- Joins an upright electronics wall to the steel top of a vehicle chassis.
- Datum: the wall's outer face, the chassis top, and the midpoint between two M6 threads in that top.
- The threads are 55 mm apart along the wall and 27 mm out from its face.
- The wall is 3 mm steel sheet. Its lower edge runs from 57 mm behind the midpoint to 85 mm ahead of it.
- A cabinet floor lies 75 mm above the chassis top. The screws are reached through 16 mm holes in it.
- The wall carries up to 20 kg of equipment, centred about 70 mm out from its face. Other fixings steady it higher up.
- Vibration from driving; dry and dusty. 24 a year.

A bent angle gives the wall a weld face and the chassis a screw face in one piece. I cut it from 3 mm DC01, the same gauge as the wall, so both heat alike in welding.

If the upper fixings did nothing, the equipment would turn the foot with 20 × 9.81 × 0.07 = 14 N m. Across an 85 mm bend, that is 14,000 / (85 × 3² / 6) = 110 MPa, so the angle holds without a gusset.

The base is 42 mm deep, which leaves 15 mm beyond the screw holes' centres, and the ends also run 15 mm past them. The upright leg is 40 mm, well under the cabinet floor. Holes of 6.6 mm let the wall be nudged into line. The 3 mm inside bend radius stays clear of the screw heads.

The model, in FreeCAD:

```python
"""Core foot. x = 0 is midway between the two threads, y = 133 is the wall's outer face, and z = 470 is the chassis top."""

import math
import FreeCAD as App
import Part
from FreeCAD import Vector

PLATE = 10
TOP_Z = 460
CROWN_Z = TOP_Z + PLATE
CORE_Y = 130
CORE_T = 3
CORE_FEET = [(x, s * 160) for x in (-440, -385) for s in (-1, 1)]
CLEAR = {3: 3.4, 4: 4.5, 5: 5.5, 6: 6.6, 8: 9, 10: 11, 12: 13.5, 16: 17.5, 20: 22}

y, x = CORE_Y + CORE_T, (CORE_FEET[2][0] - CORE_FEET[0][0]) / 2
start = -x - 15
inside = 3
outside = inside + CORE_T
bend = Vector(start, y + outside, CROWN_Z + outside)
diagonal = Vector(0, -math.sqrt(0.5), -math.sqrt(0.5))

# The section of bent sheet, in y and z, extruded toward +x
wall_top = Vector(start, y, CROWN_Z + 40)
wall_bottom = Vector(start, y, bend.z)
base_start = Vector(start, bend.y, CROWN_Z)
base_end = Vector(start, y + 42, CROWN_Z)
base_end_top = Vector(start, y + 42, CROWN_Z + CORE_T)
base_start_top = Vector(start, bend.y, CROWN_Z + CORE_T)
wall_bottom_in = Vector(start, y + CORE_T, bend.z)
wall_top_in = Vector(start, y + CORE_T, CROWN_Z + 40)

section = Part.Wire([
    Part.makeLine(wall_top, wall_bottom),
    Part.Arc(wall_bottom, bend + diagonal * outside, base_start).toShape(),
    Part.makeLine(base_start, base_end),
    Part.makeLine(base_end, base_end_top),
    Part.makeLine(base_end_top, base_start_top),
    Part.Arc(base_start_top, bend + diagonal * inside, wall_bottom_in).toShape(),
    Part.makeLine(wall_bottom_in, wall_top_in),
    Part.makeLine(wall_top_in, wall_top),
])
foot = Part.Face(section).extrude(Vector(2 * x + 30, 0, 0))

for s in (-1, 1):
    foot = foot.cut(Part.makeCylinder(CLEAR[6] / 2, CORE_T, Vector(s * x, CORE_FEET[1][1], CROWN_Z)))

result = foot
Part.show(result)
```
